This is the driving sprocket between a hydraulic motor and a mixer's rotor. It has to turn a 40-tooth wheel four times slower than itself, in both directions, at up to 154 rpm.

The chain is duplex ISO 606 20A-2: 31.75 mm pitch, 19.05 mm rollers, rows 35.76 mm apart, 18.9 mm between inner plates, plates 29 mm high. The middle of the chain runs 41 mm from the shaft's shoulder.

The motor shaft is 45 mm in diameter and 81 mm long from that shoulder, with a 14 x 9 x 70 mm key standing 3.5 mm proud. A disc and an M12 bolt at the shaft's end hold you on.

Torque is 1,425 N m, and 1,740 N m when the rotor jams. It runs outdoors behind a guard. 300 a year.

Four to one on 40 teeth means ten. So few teeth give about 5 per cent speed ripple, which a mixer tolerates, but each tooth works hard. So I use 42CrMo4 with hardened teeth.

The hub is 65 mm in diameter. The chain's plates pass 34.4 mm from the axis at their closest, so they clear it by about 1.9 mm. At the keyway's corners 5.3 mm of wall remains.

Teeth are 17.5 mm wide, to enter the 18.9 mm between plates, and are chamfered to 9.5 mm at the tips so the chain finds its way on. The body is 82 mm long, 1 mm more than the shaft, so the end disc clamps it on the shoulder.

The key is the weak spot: 63 kN on 56 x 3.5 mm is about 320 MPa, and 390 MPa in a jam. It needs checking on the first machines.

The blank is turned, each row is milled from its own side, and the keyway is broached.

The part in CadQuery (millimetres):

```python
"""Small sprocket."""

from math import acos, atan2, cos, degrees, pi, radians, sin, tan
import cadquery as cq

MOTOR_SHAFT_D, MOTOR_SHAFT_L, KEY, KEYWAY_TO = 45, 82, (14, 9, 70), 26.3  # key DIN 6885
PITCH = 31.75
ROW_PITCH = 35.76
ROLLER_D = 19.05
SEAT_R = 9.7
ADDENDUM = 8
TOOTH_W = 17.5
TIP_W = 9.5
RELIEF_ANGLE = 30
SMALL_TEETH = 10
SMALL_HUB_D = 65
HUB_FILLET = 2


def polar(r, angle):
    return cq.Vector(r * cos(radians(angle)), r * sin(radians(angle)))


def turned(p, angle):
    return polar(p.Length, degrees(atan2(p.y, p.x)) + angle)


def pitch_radius(teeth):
    return PITCH / 2 / sin(pi / teeth)


SMALL_L = MOTOR_SHAFT_L
ROWS = -ROW_PITCH / 2, ROW_PITCH / 2


def sprocket_outline(teeth):
    """The tooth gap of ISO 606, between its least and its largest form. A roller's seat lies on +x."""
    roller, tip, flank = cq.Vector(pitch_radius(teeth), 0), pitch_radius(teeth) + ADDENDUM, 0.15 * ROLLER_D * (teeth + 2)
    way = polar(1, 180 - (130 - 90 / teeth) / 2)
    seat, centre = roller + way * SEAT_R, roller + way * (SEAT_R + flank)
    crest = polar(tip, degrees(atan2(centre.y, centre.x) - acos((tip ** 2 + centre.Length ** 2 - flank ** 2) / (2 * tip * centre.Length))))
    start = cq.Vector(crest.x, -crest.y)
    gap = [start, cq.Vector(seat.x, -seat.y), seat, crest]
    outline = cq.Workplane("XY").moveTo(start.x, start.y)
    for k in range(teeth):
        a, b, c, d = (turned(p, k * 360 / teeth) for p in gap)
        outline = (
            outline
            .radiusArc(b, -flank)
            .radiusArc(c, SEAT_R)
            .radiusArc(d, -flank)
            .radiusArc(turned(a, 360 / teeth), -tip)
        )
    return outline.close()


def relief(width):
    """How far a tooth's side chamfer reaches: along the axis, and in from the tip."""
    return (width - TIP_W) / 2, (width - TIP_W) / 2 / tan(radians(RELIEF_ANGLE))


def tooth_row(teeth, width):
    """About z = 0."""
    (side, depth), tip = relief(width), pitch_radius(teeth) + ADDENDUM
    blank = (
        cq.Workplane("XZ")
        .polyline([(0, -width / 2), (tip - depth, -width / 2), (tip + depth * TIP_W / 2 / side, 0), (tip - depth, width / 2), (0, width / 2)])
        .close()
        .revolve(360, (0, 0), (0, 1))
    )
    return blank.intersect(sprocket_outline(teeth).extrude(width, both=True))


sprocket = cq.Workplane("XY").circle(SMALL_HUB_D / 2).extrude(SMALL_L)
row = tooth_row(SMALL_TEETH, TOOTH_W)
for z in ROWS:
    sprocket = sprocket.union(row.translate((0, 0, SMALL_L / 2 + z)))

roots = (
    sprocket.edges("%CIRCLE")
    .filter(lambda e: abs(e.radius() - SMALL_HUB_D / 2) < 0.1)
    .sort(lambda e: e.Center().z)
    .vals()
)
sprocket = sprocket.newObject([roots[1], roots[-2]]).fillet(HUB_FILLET)

bore = cq.Workplane("XY").circle(MOTOR_SHAFT_D / 2).extrude(SMALL_L)
keyway = cq.Workplane("XY").box(KEYWAY_TO, KEY[0], SMALL_L, centered=(False, True, False))

result = sprocket.cut(bore).cut(keyway)
```
